- Case of a worm gear reducer: holds both shafts' bearings and the oil, and bolts to a conveyor. Datum: centre of the base, X along the worm, Y rearward, Z up.
- Output axis along Y at Z 79.5; worm axis along X at Z 144.5.
- Bearing cups, 50 outside: rear output cup backs at Y 58.55; worm cups slide, backs at X ±81.6.
- Front cover: 111.9 spigot, joint at Y −63.5, 5/16-18 bolts on a 95.25 square. Side covers: 49.96 spigots, joints at X ±87.5, bolts on a 46 square.
- The 101.5 wheel enters from the front, the 42.7 worm from a side.
- A sprung oil shield, 64 wide, stands over the worm between walls 108 apart.
- Oil plugs and breather: 3/8 NPT, in straight 3/8-18 NPSF ports.
- Frame bolts 3/8-16 at 152.4 x 101.6, into top or bottom; runs either way up, at most 260 high.
- Worm thrust 2,000 N; chain pull 2,000 N.
- 4,000 a year.

The case must keep two crossed axes true and hold oil either way up, so I make it one closed grey iron casting. It is sand cast round a single core, parted at mid depth with 2° of draft, and its three openings support the core.

- **Base:** 182 x 124 leaves 6.4 of iron between the mounting threads and the front and rear faces. The top has the same holes.
- **Openings:** 112 at the front passes the wheel. The side bores are 50.02, so the worm's cups slide while end play is set.
- **Walls:** about 8 thick at mid-height, with bosses behind the bearing seats and cover bolts, where the threads need depth.
- **Oil:** a 9 wide gutter runs round the room just above the worm's axis. Ways 8 high lead from it past each worm cup, because those bearings stand above the oil. Lugs on the front and rear walls keep the shield in place.
- **Ports:** six equal ones give a vent, level and drain either way up.

The part in CadQuery (millimetres):

```python
"""Housing."""

import math
import cadquery as cq

MODULE = 3
TEETH = 30
SHIFT = 0.5
WORM_PITCH_D = 36.7
WHEEL_HUB = 28
LEAD_ANGLE = math.degrees(math.asin(MODULE / WORM_PITCH_D))
LEAD = math.pi * MODULE / math.cos(math.radians(LEAD_ANGLE))
WHEEL_PITCH_D = TEETH * LEAD / math.pi
CENTRES = round((WORM_PITCH_D + WHEEL_PITCH_D) / 2 + SHIFT * MODULE, 2)
BOLT_THREAD, MOUNT_THREAD = (7.94, 1.411), (9.525, 1.588)  # 5/16-18 and 3/8-16 UNC
PIPE_THREAD = (16.8, 1.411)
CUP_D = 50
CUP_SHOULDER_D = 43
OUT_PLAY = 0.08
OUT_BEARING = (25.4, 13.65, 14.26, 9.53, 15)  # 07100/07196: bore, mean width as fitted (sold as 13.5 +0.2), cone, cup, race angle
SNUG = 0.02
HEIGHT, DEPTH, OUT_Z = 225, 124, 79.5
BAND_WIDTH, BAND_HEIGHT, BAND_R = 182, 24, 11
WAIST_WIDTH, WAIST_R, RAMP, RAMP_R = 172, 9, 8, 6
DRAFT, EDGE, PAD, PAD_SLOPE = 2, 0.8, 1.5, 45
MOUNT_X, MOUNT_Y, TOP_PORT_Z = 152.4, 101.6, 205
MOUNT_DEPTH = 16  # the bottom has the same four holes as the top
WALL, CORE_R, BLEND, OPENING_D, BOLT_DEPTH, DRAIN_Z = 8, 6, 3, 112, 16, 20
REAR_BOSS_D, REAR_BOSS_TOP_D, REAR_BOSS, REAR_LAND, REAR_RELIEF = 86, 72, 7, 4.5, 2
SEAT_BOSS_D, WORM_BOSS_D, BOLT_BOSS_D, BOSS_LENGTH = 68, 82, 18, 26
CORNER_BOSS, CORNER_BOSS_HEIGHT = 10, 28
REAR_LEVEL_X, REAR_LEVEL_Z = 42, 118  # the level port for mounting with the worm below
WORM_SEAT_D = CUP_D + SNUG  # the worm's cups slide as the end play is set
WORM_Z = OUT_Z + CENTRES
FRONT_FACE, SIDE_FACE = DEPTH / 2 + PAD, WAIST_WIDTH / 2 + PAD
GUTTER_Z, GUTTER_WIDTH, GUTTER_DEPTH, GUTTER_WALL, GUTTER_R, GUTTER_END = WORM_Z + 4, 9, 6, 6, 2, 28
OIL_WAY = 8
OIL_WAY_SPAN = 65
OIL_WAY_DEPTH = 16
FRONT_PLATE = (137, 25, 95.25)
SIDE_PLATE = (76, 14, 46)
LEAD_IN = 0.5
SPACER_LENGTH = 30.86
OUT_SHOULDER = WHEEL_HUB / 2 + SPACER_LENGTH
OUT_SEAT = OUT_SHOULDER + OUT_BEARING[1] + OUT_PLAY / 2
SEAT_MOUTH = OUT_SEAT - OUT_BEARING[3] - 1
SHIELD_LENGTH = 64
SHIELD_GRIP = 0.2
SHIELD_PLAY = 1.5
STOP, STOP_WIDTH, STOP_HEIGHT = 4.5, 7, 12  # lugs on the front and rear walls, at the shield's ends
SHIELD_R = DEPTH / 2 - WALL + SHIELD_GRIP
SHIELD_Z = HEIGHT - WALL - SHIELD_PLAY - SHIELD_R
OUT_AXIS = cq.Plane((0, 0, OUT_Z), (1, 0, 0), (0, -1, 0))
REAR_AXIS = cq.Plane((0, 0, OUT_Z), (-1, 0, 0), (0, 1, 0))
IN_AXIS = cq.Plane((0, 0, WORM_Z), (0, 1, 0), (1, 0, 0))
BLIND_AXIS = cq.Plane((0, 0, WORM_Z), (0, -1, 0), (-1, 0, 0))
FILL_PORT = cq.Plane((0, -DEPTH / 2, TOP_PORT_Z), (0, 0, 1), (0, -1, 0))
LEVEL_PORT = cq.Plane((WAIST_WIDTH / 2, 0, OUT_Z), (0, 0, 1), (1, 0, 0))
DRAIN_PORT = cq.Plane((0, DEPTH / 2, DRAIN_Z), (0, 0, 1), (0, 1, 0))
VENT_PORT = cq.Plane((0, DEPTH / 2, TOP_PORT_Z), (0, 0, 1), (0, 1, 0))
BLIND_PORT = cq.Plane((-WAIST_WIDTH / 2, 0, OUT_Z), (0, 0, 1), (-1, 0, 0))  # drain or vent when the worm stands upright
REAR_LEVEL_PORT = cq.Plane((REAR_LEVEL_X, DEPTH / 2, REAR_LEVEL_Z), (0, 0, 1), (0, 1, 0))
PLUGGED_PORTS = (FILL_PORT, LEVEL_PORT, DRAIN_PORT, BLIND_PORT, REAR_LEVEL_PORT)


def tan(degrees):
    return math.tan(math.radians(degrees))


def placed(body, places):
    """The body at each point of a workplane."""
    return places.eachpoint(lambda loc: body.val().moved(loc), True)


def bolt_square(axis, face, plate):
    return cq.Workplane(axis).workplane(offset=face).rarray(plate[2], plate[2], 2, 2)


def octagon(plate, grow=0):
    side = plate[0] + 2 * grow
    return cq.Sketch().rect(side, side).vertices().chamfer(plate[1] + grow * (2 - math.sqrt(2)))


def turned(corners):
    """A solid of revolution about z through corners (diameter, z) or (diameter, z, radius)."""
    points = [(c[0] / 2, c[1]) for c in corners]
    section = cq.Sketch().polygon([*points, points[0]])
    for d, z, radius in (c for c in corners if len(c) == 3):
        section.reset().vertices(cq.selectors.NearestToPointSelector((d / 2, z, 0))).fillet(radius)
    return cq.Workplane("XZ").placeSketch(section.reset()).revolve(360, (0, 0, 0), (0, 1, 0))


def bore(corners):
    """The same, filled to the axis."""
    return turned([(0, corners[0][1]), *corners, (0, corners[-1][1])])


def tapped_hole(thread, depth):
    """A blind tapped hole from z = 0 down; the drill goes two pitches further."""
    d, pitch = thread
    core, floor = d - pitch, -depth - 2 * pitch
    return turned([(0, 0), (d, 0), (d, -depth), (core, -depth), (core, floor), (0, floor - core / 2 / tan(70))])


def cut_blended(body, tool, radius):
    """Cut the tool away and fillet the edges where its faces meet the body's."""
    old = cq.Compound.makeCompound(body.edges().vals() + tool.edges().vals())

    def is_new(edge):
        return old.distance(cq.Vertex.makeVertex(*edge.positionAt(0.4).toTuple())) > 1e-3

    return body.cut(tool).edges().filter(is_new).fillet(radius)


def housing_plan(width, radius):
    """The outline from above: the sides are drafted both ways from the parting at mid depth."""
    x, y = width / 2, DEPTH / 2
    narrow = x - y * tan(DRAFT)
    points = [(x, 0), (narrow, y), (-narrow, y), (-x, 0), (-narrow, -y), (narrow, -y), (x, 0)]
    return cq.Sketch().polygon(points).vertices("<Y or >Y").fillet(radius).reset()


def is_ramp_end(edge):
    """Whether an edge is a level crease between band, ramp and waist."""
    middle = edge.Center()
    level = abs(edge.startPoint().z - edge.endPoint().z) < 0.01
    return level and 1 < middle.z < HEIGHT - 1 and abs(middle.x) > 1


def housing_outside():
    """The solid outer form: two bands, a waist, three pads and the rear boss."""
    band, waist = housing_plan(BAND_WIDTH, BAND_R), housing_plan(WAIST_WIDTH, WAIST_R)
    rows = [(0, band), (BAND_HEIGHT, band), (BAND_HEIGHT + RAMP, waist)]
    rows += [(HEIGHT - z, plan) for z, plan in reversed(rows)]
    body = (
        cq.Workplane("XY")
        .placeSketch(*[plan.moved(cq.Location(cq.Vector(0, 0, z))) for z, plan in rows])
        .loft(ruled=True)
        .edges()
        .filter(is_ramp_end)
        .fillet(RAMP_R)
    )
    for axis, face, plate in ((OUT_AXIS, FRONT_FACE, FRONT_PLATE), (IN_AXIS, SIDE_FACE, SIDE_PLATE), (BLIND_AXIS, SIDE_FACE, SIDE_PLATE)):
        pad = (
            cq.Workplane(axis)
            .workplane(offset=face - 3 * PAD)
            .placeSketch(octagon(plate, 3 * PAD * tan(PAD_SLOPE)))
            .extrude(3 * PAD, taper=PAD_SLOPE)
        )
        body = body.union(pad)
    rear_boss = turned([(0, -1), (REAR_BOSS_D + 6, -1), (REAR_BOSS_D + 6, 0), (REAR_BOSS_D, 0, 2), (REAR_BOSS_D - 0.5, REAR_LAND), (REAR_BOSS_TOP_D, REAR_BOSS), (0, REAR_BOSS)])
    return body.union(placed(rear_boss, cq.Workplane(REAR_AXIS).workplane(offset=DEPTH / 2)))


def boss(d, top, foot):
    """A drafted round boss, blended into a wall just short of its foot."""
    root = d + 2 * (foot - top) * tan(DRAFT)
    return turned([(0, top), (d, top, 1.5), (root, foot, BLEND + 1), (root + 4 * BLEND, foot), (root + 4 * BLEND, foot + 1), (0, foot + 1)])


def gutter():
    """A shelf with a lip, all round the oil room."""
    width, depth = WAIST_WIDTH - 2 * (WALL + GUTTER_WIDTH), DEPTH - 2 * (WALL + GUTTER_WIDTH)
    floor = cq.Workplane("XY", origin=(0, 0, GUTTER_Z))
    shelf = floor.rect(WAIST_WIDTH, DEPTH).extrude(-GUTTER_WALL)
    lip = (
        cq.Workplane("XY", origin=(0, 0, GUTTER_Z))
        .rect(width, depth)
        .extrude(GUTTER_DEPTH)
        .edges("|Z")
        .fillet(GUTTER_WALL + BLEND)
    )
    opening = (
        cq.Workplane("XY", origin=(0, 0, GUTTER_Z))
        .rect(width - 2 * GUTTER_WALL, depth - 2 * GUTTER_WALL)
        .extrude(2 * GUTTER_DEPTH, both=True)
        .edges("|Z")
        .fillet(BLEND)
    )
    around_lip = cq.selectors.BoxSelector((-width / 2 - 1, -depth / 2 - 1, 0), (width / 2 + 1, depth / 2 + 1, HEIGHT))
    return shelf.union(lip).cut(opening).edges("not |Z").edges(around_lip).fillet(GUTTER_R)


def housing_room():
    """The cored oil room, with its gutter, and bosses behind the bearing seats and the tapped holes."""
    section = cq.Sketch().rect(WAIST_WIDTH - 2 * WALL, HEIGHT - 2 * WALL).vertices().fillet(CORE_R + BLEND).reset()
    room = (
        cq.Workplane("XZ", origin=(0, 0, HEIGHT / 2))
        .placeSketch(section)
        .extrude(DEPTH / 2 - WALL, both=True, taper=DRAFT / 2)
        .faces("<Y or >Y")
        .edges()
        .fillet(CORE_R)
    )
    room = cut_blended(room, gutter(), GUTTER_R)
    size = 4 * CORNER_BOSS
    for z in (CORNER_BOSS_HEIGHT - size / 2, HEIGHT - CORNER_BOSS_HEIGHT + size / 2):
        block = cq.Workplane("XY").box(size, size, size).edges().fillet(WALL)
        corners = placed(block, cq.Workplane("XY", origin=(0, 0, z)).rarray(MOUNT_X + size / 2, MOUNT_Y + size / 2, 2, 2))
        room = cut_blended(room, corners, BLEND)

    # the gutter runs on into both flanks of each boss
    floor, slope = GUTTER_Z - WORM_Z, WORM_BOSS_D * tan(15)
    flank = [(GUTTER_END, floor), (WORM_BOSS_D, floor), (GUTTER_END + slope, floor + WORM_BOSS_D)]
    flanks = (
        cq.Workplane(IN_AXIS)
        .workplane(offset=WAIST_WIDTH / 2 - WALL - GUTTER_WIDTH)
        .polyline(flank)
        .close()
        .polyline([(-x, y) for x, y in flank])
        .close()
        .extrude(WALL + GUTTER_WIDTH)
    )
    worm_boss = placed(boss(WORM_BOSS_D, SIDE_FACE - BOSS_LENGTH, WAIST_WIDTH / 2 - WALL + 0.5), cq.Workplane(IN_AXIS)).cut(flanks)
    room = room.cut(worm_boss).cut(worm_boss.rotate((0, 0, 0), (0, 0, 1), 180))

    room = room.cut(placed(boss(SEAT_BOSS_D, SEAT_MOUTH, DEPTH / 2 - WALL + 0.5), cq.Workplane(REAR_AXIS)))
    bolt_boss = boss(BOLT_BOSS_D, FRONT_FACE - BOSS_LENGTH, DEPTH / 2 - WALL + 0.5)
    room = room.cut(placed(bolt_boss, bolt_square(OUT_AXIS, 0, FRONT_PLATE)))

    stop_x, stop_y = (SHIELD_LENGTH + SHIELD_PLAY + STOP_WIDTH) / 2, SHIELD_Z + STOP_HEIGHT / 3 - OUT_Z
    stops = (
        cq.Sketch()
        .push([(-stop_x, stop_y), (stop_x, stop_y)])
        .rect(STOP_WIDTH, STOP_HEIGHT)
        .reset()
        .vertices()
        .fillet(2)
        .reset()
    )
    for axis in (OUT_AXIS, REAR_AXIS):
        room = room.cut(cq.Workplane(axis).workplane(offset=DEPTH / 2 - WALL).placeSketch(stops).extrude(-STOP, taper=DRAFT))
    return room


housing = housing_outside().edges("<Z or >Z").chamfer(EDGE).cut(housing_room())
for axis, d, face in ((IN_AXIS, WORM_SEAT_D, SIDE_FACE), (BLIND_AXIS, WORM_SEAT_D, SIDE_FACE), (OUT_AXIS, OPENING_D, FRONT_FACE)):
    housing = housing.copyWorkplane(cq.Workplane(axis).workplane(offset=face)).cskHole(d, d + 2 * LEAD_IN, 90, depth=face)
for axis in (IN_AXIS, BLIND_AXIS):
    oil_way = (
        cq.Workplane(axis)
        .workplane(offset=SIDE_FACE)
        .center(0, OIL_WAY / 2)
        .slot2D(OIL_WAY_SPAN, OIL_WAY)
        .extrude(-OIL_WAY_DEPTH)
    )
    housing = housing.cut(oil_way)
rear_seat = bore([(CUP_D + 2 * LEAD_IN, SEAT_MOUTH), (CUP_D, SEAT_MOUTH + LEAD_IN), (CUP_D, OUT_SEAT), (CUP_SHOULDER_D, OUT_SEAT), (CUP_SHOULDER_D, OUT_SEAT + REAR_RELIEF)])
housing = housing.cut(placed(rear_seat, cq.Workplane(REAR_AXIS)))

bolt_hole, mount_hole = tapped_hole(BOLT_THREAD, BOLT_DEPTH), tapped_hole(MOUNT_THREAD, MOUNT_DEPTH)
for axis, face, plate in ((OUT_AXIS, FRONT_FACE, FRONT_PLATE), (IN_AXIS, SIDE_FACE, SIDE_PLATE), (BLIND_AXIS, SIDE_FACE, SIDE_PLATE)):
    housing = housing.cut(placed(bolt_hole, bolt_square(axis, face, plate)))
for end in (cq.Plane((0, 0, HEIGHT), (1, 0, 0), (0, 0, 1)), cq.Plane((0, 0, 0), (1, 0, 0), (0, 0, -1))):
    housing = housing.cut(placed(mount_hole, cq.Workplane(end).rarray(MOUNT_X, MOUNT_Y, 2, 2)))
for port in (*PLUGGED_PORTS, VENT_PORT):
    housing = housing.cut(cq.Workplane(port).circle(PIPE_THREAD[0] / 2).extrude(WALL + CORE_R, both=True))

result = housing
```
